A shallow drawer box in a dental cabinet lacks its rear wall. The box is one folded sheet, 0.8 mm thick, with its sides 432 mm apart inside and 36 mm high, measured from the underside of the floor. A sliding tray passes 39 mm above that underside and must never touch the wall. Instruments slide against the wall when the drawer is pulled briskly, and gloved hands reach over it for the things at the back. It is joined permanently to the floor and both sides, and gets wiped out with disinfectant. Each cabinet has one such drawer, so 600 are needed a year.

Hands reach over this wall, so its top can't be a bare cut edge. I use 0.8 mm steel, laser cut, folded, spot welded in and powder coated with the box.

The top edge is turned forward into an open hem, 2.4 mm thick in all, which is smooth to the touch and stiffens the wall. It ends 36 mm above the box's underside, level with the sides and 3 mm below the tray.

Three flanges point forward into the box, each 14 mm long so that welding electrodes can reach. One lies on the floor and two lie against the sides. The wall is 432 mm wide over the side flanges, the same as the box inside, so they touch the sides for welding.

The part in OpenSCAD (millimetres):

```openscad
/*
Top end.
*/

$fn = 96;

WIDTH = 500;
THIN = 0.8;
LAP = 14;
HEM = 5;
BOXES = [36, 96, 96, 96, 96, 150];
WALL = 20;
INSIDE = WIDTH - 2 * WALL;
SLIDE_SPACE = 13.2;
BOX_W = INSIDE - 2 * SLIDE_SPACE;

k = 0;

width = BOX_W - 2 * THIN;
low = 3 * THIN;
high = BOXES[k] - 1.5 * THIN;
length = width - 4 * THIN;

eps = 0.01;

// Points of an arc about c, from angle a to angle b
function arc(c, r, a, b) =
    let (n = ceil($fn * abs(b - a) / 360))
    [for (i = [0:n]) c + r * [cos(a + (b - a) * i / n), sin(a + (b - a) * i / n)]];

// Wall with the lap folded at its foot
module wall() {
    bend = [-2 * THIN, 3 * THIN];
    polygon(concat(
        [[-LAP, THIN]],
        arc(bend, 2 * THIN, -90, 0),
        [[0, high], [-THIN, high]],
        arc(bend, THIN, 0, -90),
        [[-LAP, 2 * THIN]]
    ));
}

// An open hem on top of the wall, turned over to the inside
module hem() {
    bend = [-1.5 * THIN, high];
    polygon(concat(
        arc(bend, 1.5 * THIN, 0, 180),
        [[-3 * THIN, high - HEM], [-2 * THIN, high - HEM]],
        arc(bend, THIN / 2, 180, 0)
    ));
}

// Rectangle from x = back to x = front, with its front corners rounded
module rounded_front(back, front, w, r) {
    polygon(concat(
        [[back, -w / 2]],
        arc([front - r, -w / 2 + r], r, -90, 0),
        arc([front - r, w / 2 - r], r, 0, 90),
        [[back, w / 2]]
    ));
}

// Channel that carries the side laps
module channel() {
    translate([0, 0, low])
        linear_extrude(high - low)
            difference() {
                rounded_front(-LAP, 0, width, 2 * THIN);
                rounded_front(-LAP - eps, -THIN, width - 2 * THIN, THIN);
            }
}

union() {
    rotate([90, 0, 0])
        linear_extrude(length, center = true)
            union() {
                wall();
                hem();
            }
    channel();
}
```
